A hydraulic cylinder that balances a robot's arm is fed by two gas accumulators. Design the block that carries them on the cylinder and joins their oil to it. Datums: the cylinder's axis, and the block's rear face.

- Cylinder: S355 steel tube, 114.3 mm outside. Two 8 mm oil ports face opposite ways, 35 mm in front of the datum face. The joint must be tight and permanent.
- Accumulators: 174 mm across, 11 kg, one on each side, pointing rearwards. Necks are M20 x 1.5, 15 mm long, on bonded seals of 28 mm. Their axes lie 148 mm from the cylinder's.
- A pressure gauge and a filling valve, both M12 x 1.5 on bonded seals of 18 mm, need ports to the same oil.
- Pressure: 146 bar in work, 250 bar at most.
- Outdoor-grade paint; 800 a year.

The block is a 352 x 56 mm bar that swells to a 148 mm ring round the cylinder. S355 plate of 50.8 mm matches the tube and welds to it on both faces.

The outline is flame-cut, and its edges ground. The ring is then bored to 114.5 mm, which leaves 0.1 mm all round for the tube.

A 14.5 mm gallery is drilled from each end, 35 mm from the rear face, until it breaks into the bore over the oil port. Taper plugs in M16 x 1.5 close the ends. A 12 mm way from each accumulator's thread meets it. The thinnest wall over the gallery is 7.8 mm, at the plugs' threads: at 25 MPa it sees 25 x (15.8² + 8²) / (15.8² - 8²) = 42 MPa. Oil also fills the 0.1 mm round the tube, so the ring sees the most: 25 x (74² + 57.25²) / (74² - 57.25²) = 100 MPa, where S355 this thick yields at 335.

Gauge and valve sit on one long side, 105 mm from the axis. Each sealed port is spot-faced in the clamping that taps it, so its seal lies square.

CAD program (CadQuery, mm):

```python
"""Manifold."""

import cadquery as cq

FINE = 1.5  # pitch of plugs and pressure fittings
TUBE_D = 114.3
MANIFOLD_AT = 495
MANIFOLD_T = 50.8
MANIFOLD_H = 352
BULB_OFFSET = 148
PORT_AT = 530
PORT_SEAL_T = 1.5
LEAD_IN = 0.8

MANIFOLD_W, MANIFOLD_R, GALLERY = 56, 74, PORT_AT - MANIFOLD_AT
ACCUMULATOR_PORTS = [(BULB_OFFSET, 0), (-BULB_OFFSET, 0)]
SERVICE_PORTS = [(0, 105), (0, -105)]

# outline
part = (
    cq.Workplane("XY")
    .box(MANIFOLD_H, MANIFOLD_W, MANIFOLD_T, centered=(True, True, False))
    .edges("|Z")
    .fillet(6)
    .union(cq.Workplane("XY").circle(MANIFOLD_R).extrude(MANIFOLD_T))
    .edges("|Z")
    .filter(lambda e: abs(e.Center().x) < MANIFOLD_R)
    .fillet(14)
)

# tube seat
part = (
    part.faces("<Z")
    .workplane(origin=(0, 0, 0))
    .hole(TUBE_D + 0.2)
    .edges(cq.selectors.NearestToPointSelector((0, 0, 0)))
    .chamfer(LEAD_IN)
)

# accumulator ports and oil ways
part = (
    part.faces("<Z")
    .workplane(origin=(0, 0, 0))
    .pushPoints(ACCUMULATOR_PORTS)
    .cboreHole(20, 50, PORT_SEAL_T, 24)
    .pushPoints(ACCUMULATOR_PORTS)
    .hole(20 - FINE, 24 + 3 * FINE)
    .pushPoints(ACCUMULATOR_PORTS)
    .hole(12, GALLERY)
)

# gallery, with a plug at each end
for end, side in ((">X", 1), ("<X", -1)):
    part = (
        part.faces(end)
        .workplane(origin=(side * MANIFOLD_H / 2, 0, GALLERY))
        .cboreHole(14.5, 16, 14, 122)
    )

# service ports
part = (
    part.copyWorkplane(cq.Workplane("ZX", origin=(0, MANIFOLD_W / 2, GALLERY)))
    .pushPoints(SERVICE_PORTS)
    .cboreHole(12, 26, PORT_SEAL_T, 20)
    .pushPoints(SERVICE_PORTS)
    .hole(12 - FINE, 20 + 3 * FINE)
)

result = part
```
